- Two of these carry the hardened 5 mm m6 dowel on which a clamp's arm swings through 105°.
- Seat: a 7 H7 bore in an aluminium cheek 7.9 mm thick. At the outer face it widens to 8.8 mm for a depth of 1.5.
- The arm runs against the cheek's inner face with 0.1 mm to spare, so nothing may stand out there. The outer face must stay flush too.
- Radial load: 1.24 kN on each at the holding load.
- The fit on the dowel decides when the clamp locks: 0.03 to 0.04 mm of play once installed.
- One million cycles in metal dust, without regreasing.
- 3,000 a year, fitted with a small bench press.

The load gives about 1,240 / (5 x 5.8) = 43 MPa between dowel and bush, with the grease groove and chamfers left out. Hardened 100Cr6 takes that with little wear, and keeps a close fit that a soft or thick lining would not.

The shank is 7.03 mm, a press fit in the aluminium. The bore is ground to 5.05 mm, since the press and the m6 dowel use up part of the play. An 8.5 mm head, 1.5 thick, stops the press at the right depth and ends flush. It is loose in its seat, so that the shank alone centres the bush.

A groove 1.5 mm wide in the bore stores grease. The bush is turned from bar, hardened and ground, and its leading end is chamfered.

CAD program (FreeCAD, mm):

```python
"""Pivot bush."""

import FreeCAD as App
import Part
from FreeCAD import Vector

edge_break = 0.3
bush_press = 0.03
body_w = 26
side_y = body_w / 2
pivot_pin_d = 5
bush_play = 0.05  # the press and the m6 pin leave 0.03 to 0.04 of it
bush_d, bush_bore = 7, pivot_pin_d + bush_play
bush_head_d = 8.5
bush_head_l = 1.5
bush_groove = (5.4, 2.5, 1.5)  # grease store: root diameter, start, width
slot_w = 10.2
cheek_t = side_y - slot_w / 2


def rim(part, d, z):
    """The circular edge of diameter d at height z."""
    circles = [e for e in part.Edges if isinstance(e.Curve, Part.Circle)]
    return [e for e in circles if abs(e.Curve.Radius - d / 2) < 1e-4 and abs(e.Curve.Center.z - z) < 1e-4]


bush = Part.makeCylinder((bush_d + bush_press) / 2, cheek_t)
head = Part.makeCylinder(bush_head_d / 2, bush_head_l, Vector(0, 0, cheek_t - bush_head_l))
bush = bush.fuse(head).removeSplitter()
bush = bush.cut(Part.makeCylinder(bush_bore / 2, cheek_t + 2, Vector(0, 0, -1)))
leading = rim(bush, bush_d + bush_press, 0) + rim(bush, bush_bore, 0)
bush = bush.makeChamfer(edge_break, leading)  # the end that leads
bush = bush.makeChamfer(edge_break, rim(bush, bush_bore, cheek_t))
root_d, start, width = bush_groove
bush = bush.cut(Part.makeCylinder(root_d / 2, width, Vector(0, 0, start)))

result = bush
Part.show(result)
```
